A welding robot's boom turns on a bought slewing ring, and this part joins the ring's fixed race to the head of the floor column, under 3.5 kN·m of tilting moment and 2 kN·m of slewing torque. Measured from the slewing axis, the column's 470 mm flange is 19 mm thick with twelve 17.5 mm holes on a 430 mm circle from 15°; the race has teeth out to 440 mm, twenty M12 screws on a 380 mm circle from 6° with their heads 28 mm up, and 10 mm dowels at 51° and 231°. Fitters must reach the turning race's twenty M12 heads (290 mm circle) and the teeth (215 mm out, at 90°) from below, a 120 mm bundle of lines passes up the middle, and spent grease leaves by an M6 elbow at the rim, at 268°; we need 30 a year.

The two bolt circles lie only 25 mm apart in radius, and the ring's teeth cover the outer one. The column's screws must therefore come from below, into threads in this part. A plain disc of S235, 470 mm across, does it: laser-cut, ground flat for the race, then drilled and tapped in a jig, with the blind slot for one dowel milled.

Its 24 mm thickness comes from the threads. An M16 x 40 through the 19 mm flange gets 21 mm, and an M12 x 50 from the race gets 22 mm. One dowel sits in a round hole and the other in a slot that points at the axis, so a small error in their spacing can't bind.

The 150 mm bore passes the lines. Twenty 20 mm holes let the 18 mm heads of the turning race's screws through once the boom is slewed into line, and one more admits the feeler. For the grease, a 4.5 mm hole drops into an M6 port in the edge. At 219 mm from the axis, the race's tooth at 267.9° would lie flat on this hole and cover about three quarters of its mouth. The hole is therefore 222.5 mm out, where it clears the teeth by 0.25 mm and still meets the port, just behind the thread.

CAD program (OpenSCAD, mm):

```openscad
// Adapter flange.

$fn = 96;
eps = 0.01;

PLAY = 0.04;  // added to the dowel hole's diameter and the slot's width
PORT_THREAD_L = 10;
FLANGE_D = 470;
FLANGE_BOLTS_D = 430;
ADAPTER_T = 24;
ADAPTER_BORE = 150;

// spent grease leaves the ring gear's room just past the teeth, by an elbow and a short tube
SPILL_AT = 268;
SPILL_Z = 8;
SPILL_R = 222.5;
SPILL_D = 4.5;
SPILL_DEPTH = 20;
SPILL_THREAD = 6;
SPILL_PITCH = 1;

RING_MODULE = 5;
RING_TEETH = 86;
RING_OUTER_D = 380;
RING_OUTER_DOWELS_AT = 51;
RING_DOWEL_D = 10;
RING_DOWEL_L = 30;
// each race has one dowel in a hole, and one in a slot that points at it
RING_SLOT_L = 13;
RING_SLOT_DEPTH = RING_DOWEL_L / 2 + 1;
ACCESS_D = 20;
INNER_ACCESS_D = 290;

module polar(r, angle) {
    rotate(angle) translate([r, 0, 0]) children();
}

module circle_of(d, count, start = 0) {
    for (k = [0 : count - 1])
        polar(d / 2, start + 360 * k / count) children();
}

// A hole from z0 up through the top face.
module hole(d, z0 = -eps) {
    translate([0, 0, z0]) cylinder(d = d, h = ADAPTER_T + eps - z0);
}

// A threaded hole along z, with its core drilled deeper to a conical point.
module blind(d, core, extra, mouth, end, tip = 140) {
    point = core / 2 / tan(tip / 2);
    rotate_extrude()
        polygon([
            [0, mouth],
            [0, end - extra - point],
            [core / 2, end - extra],
            [core / 2, end],
            [d / 2, end],
            [d / 2, mouth]
        ]);
}

module dowel_slot() {
    width = RING_DOWEL_D + PLAY;
    translate([0, 0, ADAPTER_T - RING_SLOT_DEPTH])
        linear_extrude(RING_SLOT_DEPTH + eps)
            hull()
                for (side = [-1, 1])
                    translate([side * (RING_SLOT_L - width) / 2, 0])
                        circle(d = width);
}

difference() {
    cylinder(d = FLANGE_D, h = ADAPTER_T, $fn = 360);

    hole(ADAPTER_BORE, $fn = 180);
    circle_of(FLANGE_BOLTS_D, 12, 15) hole(16);
    circle_of(RING_OUTER_D, 20, 6) hole(12);

    polar(RING_OUTER_D / 2, RING_OUTER_DOWELS_AT) hole(RING_DOWEL_D + PLAY);
    polar(RING_OUTER_D / 2, RING_OUTER_DOWELS_AT + 180) dowel_slot();

    circle_of(INNER_ACCESS_D, 20, 17) hole(ACCESS_D);
    // a feeler reaches the mesh from below, through both flanges
    polar(RING_MODULE * RING_TEETH / 2, 90) hole(ACCESS_D);

    polar(SPILL_R, SPILL_AT) hole(SPILL_D, SPILL_Z);
    polar(FLANGE_D / 2, SPILL_AT)
        translate([0, 0, SPILL_Z])
            rotate([0, 90, 0])
                blind(SPILL_THREAD, SPILL_THREAD - SPILL_PITCH,
                      SPILL_DEPTH - PORT_THREAD_L, 1, -PORT_THREAD_L, 118);
}
```
